This is what owners grab to haul the pool robot out, full of water: 150 N upward or forward at its middle.

Datum is the pool floor under the front axle; x across, y to the rear, z up. The bar bridges a hand hollow 166 mm wide. It stands on the shell's seats at z 189, which are 3 mm thick and have 3.9 mm holes, open from below, at (±96, −26) and (±114, −10). Its outside continues the body's skin: z 218 at y −45 and 229 at y −15 on the centre line, about 12 lower at x 100, and some 310 mm wide at the ends. In front it meets the shell on a line through y −52, z 206 that falls to the rear at 45°. Behind, the next cover's edge runs from y −10 in the middle to about y 12 at the ends.

It lives in sun and chlorine and must not trap air when it sinks. 20,000 a year.

A solid bar would sink and cool badly in the mould, so this is a 2.4 mm ASA skin, open below and stiffened from within. ASA stands the sun.

A rib joins the two inner screw bosses. It reaches down to z 192 beside them but only to z 206 over the middle 100 mm, level with the bar's front edge, so it takes no finger room there. With both ends held by paired screws, 150 N over 192 mm gives 150 × 192 / 8 = 3,600 N mm. The rib, 17 mm deep in the middle, carries this together with the skin; a pull test has to confirm it.

Fingers hook under a lip along the rear edge, where a bare skin edge would cut in. With square corners the lip would cut in too, as its tip is only 1.8 mm wide, and so would the rib's tip of 1.6 mm. The lip's corners are therefore rounded by 0.7 mm and the rib's by 0.6 mm, which is all that fits where its tip narrows to 1.3 mm at the bosses. The front edge's inner corner, under 60° at its foot, is rounded by 1 mm. Four bosses take 3.5 mm thread-forming screws from below, so no head shows, and thin webs steady them. Two slots of 8 × 5.5 mm let the air out behind the rib. A third of the same size at (0, −31) serves the bay in front of the rib, which would otherwise keep about 25 cm³ of air. It takes 5.5 mm of the skin's width at mid-span, so the pull test has to be made with it. Seams are 0.5 mm.

The part in build123d (millimetres):

```python
"""Handle bar."""

import functools
import math
from build123d import *

def mirrored(half):
    """A whole outline from its right half."""
    return [*half, *((-p[0], *p[1:]) for p in reversed(half) if p[0])]


def oblong(width, length, r=0, at=(0, 0)):
    return [(at[0] + i * width / 2, at[1] + j * length / 2, r) for i, j in ((1, -1), (1, 1), (-1, 1), (-1, -1))]


def both(*spots):
    return [(side * x, y) for x, y in spots for side in (-1, 1)]


DRAFT = 0.6  # degrees, on walls, ribs and bores
WALL = 2.4  # covers, ducts
HEAVY = 3.0  # shell, chassis, frames, motor box
SEAM = 0.5  # gap between two covers
CORNER = WALL / 2
ROOT = 0.7  # radius at the root of a rib or boss
PILOT = {2.9: 2.35, 3.5: 2.85, 4.2: 3.4}
BOSS = {2.9: 6.0, 3.5: 7.2, 4.2: 8.6}
HULL_ROWS = [(45, -71, 161.3, 160, 315), (75, -68, 160.7, 159.4, 313), (105, -65.5, 160, 158.5, 311.5), (135, -62.5, 159.3, 156.5, 309),
             (165, -58.5, 157.6, 152, 305), (195, -53.5, 153, 143, 298), (225, -47.5, 144, 129, 289), (255, -40, 130, 109, 277)]
NOSE_SWEEP = [(0.28, 2.2), (0.53, 8), (0.75, 18), (0.88, 30), (0.96, 49), (0.993, 80)]  # share of the half width, distance behind the nose
TAIL_SWEEP = [(0.965, 42), (0.85, 17), (0.5, 3.5)]
WAIST_Y, HIPS_Y = 80, 240
DOME_STEP = 30
DOME_ROWS = [(-75, 202, 10, 40, 300), (-45, 218, 10, 36, 300), (-15, 229, 9, 29, 300), (15, 236.5, 10, 17, 280), (45, 242.5, 12, 10, 230),
             (75, 246, 13, 8, 170),
             (105, 248, 14, 8, 120), (135, 249, 15, 8, 85), (165, 249, 16, 8, 60), (195, 248, 16.5, 8, 45), (225, 245.5, 17, 7, 38),
             (255, 241, 17, 6, 35),
             (285, 233, 16, 6, 35), (315, 221, 15, 6, 35)]
BAR_EDGE = [(180, 20), (105, -3.5, 330), (36, -10, 600)]
BAR_SEAM = (-52, 206)  # a point of the seam under the handle bar, which falls to the rear at 45 degrees
BAR_DECK = 189
BAR_HOLES = [(-55, -18), (55, -18), (0, -31)]  # two behind the rib, one in front of it
BAR_SCREWS = both((96, -26), (114, -10))
RIM = 140
TAPE_WIDTH = 6


def slope(degrees=DRAFT):
    return math.tan(math.radians(degrees))


def outline(corners, z=0, grow=0):
    """A closed wire round corners (x, y, radius), moved outward by grow."""
    spots = [Vector(c[0], c[1], z) for c in corners]
    hand = math.copysign(1, sum(a.cross(b).Z for a, b in zip(spots, spots[1:] + spots[:1])))
    bends = []
    for k, corner in enumerate(corners):
        u, v = (spots[k] - spots[k - 1]).normalized(), (spots[(k + 1) % len(spots)] - spots[k]).normalized()
        tip = spots[k] + Vector(u.Y + v.Y, -u.X - v.X) * (hand * grow / (1 + u.dot(v)))
        turn = math.atan2(u.cross(v).Z, u.dot(v))
        if len(corner) > 2 and corner[2]:
            r = max(corner[2] + grow * hand * math.copysign(1, turn), 0.3)
            reach = r * math.tan(abs(turn) / 2)
            bends.append((tip - u * reach, tip + (v - u).normalized() * r * (1 / math.cos(turn / 2) - 1), tip + v * reach))
        else:
            bends.append((tip,))
    edges = []
    for bend, following in zip(bends, bends[1:] + bends[:1]):
        edges += [Edge.make_three_point_arc(*bend)] if len(bend) == 3 else []
        edges.append(Edge.make_line(bend[-1], following[0]))
    return Wire(edges)


def prism(corners, z0, z1, grow=0, draft=0):
    """The outline at z0, carried to z1; it narrows on the way by the draft."""
    if not draft:
        return Solid.extrude(Face(outline(corners, z0, grow)), (0, 0, z1 - z0))
    return Solid.make_loft([outline(corners, z0, grow), outline(corners, z1, grow - abs(z1 - z0) * slope(draft))], ruled=True)


def across(corners, x0, x1, grow=0, draft=0):
    """The same for an outline of (y, z), carried along x."""
    return prism(corners, x0, x1, grow, draft).moved(Location(Plane.YZ))


def lengthwise(corners, y0, y1, grow=0, draft=0):
    """The same for an outline of (x, z), carried along y."""
    return prism(corners, -y0, -y1, grow, draft).moved(Location(Plane.XZ))


def rod(d, z0, z1, at=(0, 0), draft=0):
    """A round post or hole, d across at z0; it narrows toward z1 by the draft."""
    base, high = Plane((*at, z0), x_dir=(1, 0, 0), z_dir=(0, 0, z1 - z0)), abs(z1 - z0)
    return Solid.make_cone(d / 2, d / 2 - high * slope(draft), high, base) if draft else Solid.make_cylinder(d / 2, high, base)


def turned(profile, at=(0, 0)):
    """A profile of (radius, z, corner radius), revolved about z."""
    return Solid.revolve(Face(outline(profile).moved(Location(Plane.XZ))), 360, Axis.Z).moved(Pos(*at))


def rib(a, b, root, tip, thick):
    """A straight rib from a to b, thick at its tip and drafted toward its root."""
    side = (Vector(*b) - Vector(*a)).normalized().cross(Vector(0, 0, thick / 2))
    return prism([(p.X, p.Y) for p in (Vector(*a) + side, Vector(*b) + side, Vector(*b) - side, Vector(*a) - side)], tip, root, draft=-DRAFT)


def boss(screw, tip, root, at):
    return rod(BOSS[screw], tip, root, at, -DRAFT)


def pilot(screw, mouth, floor, at):
    """The cored hole for a thread-forming screw, with its lead-in."""
    r, way = PILOT[screw] / 2, math.copysign(1, floor - mouth)
    return turned([(0, mouth), (r + 0.4, mouth), (r, mouth + 0.5 * way), (r - abs(floor - mouth) * slope(), floor), (0, floor)], at)


def creases(shape, inside=True, skip=frozenset()):
    """The sharp inside corners of a shape, or its sharp outside edges."""
    met, found = {}, ShapeList()
    for face in shape.faces():
        for edge in (edge for edge in face.edges() if edge not in skip):
            normal = face.normal_at(edge @ 0.5)
            if edge in met and normal.dot(met[edge]) < math.cos(math.radians(25)) and (normal.cross(met[edge]).dot(edge % 0.5) < 0) == inside:
                found.append(edge)
            met[edge] = normal
    return found


def roots(builder):
    """The inside corners that the last feature has made."""
    kept = set(builder.obj_before.edges()) & set(builder.part.edges())
    before = creases(builder.obj_before, skip=kept)
    return [edge for edge in creases(builder.part, skip=kept) if all(old.distance_to(edge @ 0.5) > 0.01 for old in before)]


def sides(shape):
    return [shape, shape.mirror(Plane.YZ)]


def blunted(part, r, top):
    """The part with the long edges of its tip, all that lie under top, rounded for the hand."""
    part = part.solid()
    return part.fillet(r, [edge for edge in part.edges() if edge.length > 2 and edge.center().Z < top])


@functools.cache
def hull(t=0):
    """The body's wall, lofted through level rings."""
    rings = []
    for z, nose, waist, hips, tail in HULL_ROWS:
        half = [(0, nose), *((share * waist, nose + back) for share, back in NOSE_SWEEP), (waist, WAIST_Y),
                (0.65 * waist + 0.35 * hips, (WAIST_Y + HIPS_Y) / 2),
                (hips, HIPS_Y), *((share * hips, tail - ahead) for share, ahead in TAIL_SWEEP), (0, tail)]
        rings.append([Vector(x, y, z) for x, y in half])
    steps = [0]
    for a, b in zip(rings[3], rings[3][1:]):
        steps.append(steps[-1] + (b - a).length)
    curve = lambda points, side: Edge.make_spline([Vector(side * p.X, p.Y, p.Z) for p in points], [Vector(side, 0), Vector(-side, 0)],
            parameters=steps, scale=False)
    wires = []
    for k, ring in enumerate(rings):
        edge, below, above, points = curve(ring, 1), rings[max(k - 1, 0)], rings[min(k + 1, len(rings) - 1)], []
        for p, low, high in zip(ring, below, above):
            way = edge.tangent_at(p)
            inward = Vector(-way.Y, way.X)
            points.append(p + inward * t * math.hypot(1, (high - low).dot(inward) / (high.Z - low.Z)))
        wires.append(Wire([curve(points, 1), curve(points, -1)]))
    return Solid.make_loft(wires)


def crown(x, y):
    """The dome's height over a place."""
    k = min(max(int((y - DOME_ROWS[0][0]) // DOME_STEP), 0), len(DOME_ROWS) - 2)
    near = DOME_ROWS[min(max(k - 1, 0), len(DOME_ROWS) - 4):][:4]
    weights = [math.prod((y - other[0]) / (row[0] - other[0]) for other in near if other is not row) for row in near]
    return sum(w * (top - fall * (math.hypot(x, ridge) - ridge) / (math.hypot(100, ridge) - ridge) - shoulder * (x / 150) ** 6)
               for w, (_, top, fall, shoulder, ridge) in zip(weights, near))


@functools.cache
def dome(t=0):
    """All that lies under the top of the body."""
    def under(x, y):
        normal = Vector(crown(x - 0.5, y) - crown(x + 0.5, y), crown(x, y - 0.5) - crown(x, y + 0.5), 1)
        return Vector(x, y, crown(x, y) - t * normal.length)

    wires = []
    for y, *_ in DOME_ROWS:
        top = Edge.make_spline([under(x, y) for x in range(-168, 169, 21)], parameters=list(range(17)))
        wires.append(Wire([top, *Wire.make_polygon([top @ 1, (168, y, 20), (-168, y, 20), top @ 0], close=False).edges()]))
    return Solid.make_loft(wires)


def before_bar_edge(grow=0):
    return prism(mirrored([(180, -90), *BAR_EDGE]), 120, 260, grow - 2.5, -1.5)


def over_bar_seam(grow=0):
    (y, z), low = BAR_SEAM, RIM + TAPE_WIDTH + HEAVY + 1
    return across([(y - 40, z + 40), (y + z - low, low), (y + 100, low), (y + 100, z + 60), (y - 40, z + 60)], -175, 175, grow)


with BuildPart() as bar:
    room = (hull(WALL) & dome(WALL)).solid()
    add((hull() & dome() & prism(oblong(400, 200, 0, (0, -60)), RIM, 260)) - room.fillet(CORNER, creases(room, inside=False).sort_by(Axis.Z)[-2:]))
    # The lip that the fingers hook under, a stiffening rib from boss to boss, and the bosses with their webs
    edge = mirrored([(180, -90), *BAR_EDGE])
    lip = (prism(edge, 217, 240, -0.9, -1) - prism(edge, 216, 241, -2.7, 1)) & prism(oblong(166, 60), 217, 240, draft=-3)
    inner, outer = BAR_SCREWS[1::2]
    haunches = lengthwise(mirrored([(inner[0], 240), (inner[0], 192), (86, 192, 8), (52, 206, 40)]), inner[1] - 3, inner[1] + 3)
    stiffener = rib(*BAR_SCREWS[:2], 235, 191, 1.3) & haunches  # the haunches trim its tip
    webs = [web for end in (outer, (inner[0], outer[1])) for web in sides(rib(inner, end, 235, BAR_DECK, 1.2))]
    add([part & dome(WALL / 2) for part in (blunted(lip, 0.7, 218), blunted(stiffener, 0.6, 210))])
    fillet(roots(bar), ROOT)
    add([part & dome(WALL / 2) for part in (*webs, *(boss(3.5, BAR_DECK, 235, at) for at in BAR_SCREWS))])
    add(before_bar_edge(-SEAM) & over_bar_seam(-SEAM), mode=Mode.INTERSECT)
    # The hand bears on the front edge's inner corner too
    fillet([min(bar.edges(), key=lambda one: one.distance_to((x, -48.9, 203.6))) for x in (-20, 20)], 1)
    add([pilot(3.5, BAR_DECK, crown(*at) - 4.5, at) for at in BAR_SCREWS], mode=Mode.SUBTRACT)
    add([prism(oblong(8, 5.5, 2.7, at), 215, 240) for at in BAR_HOLES], mode=Mode.SUBTRACT)  # air vents

result = bar.part
```
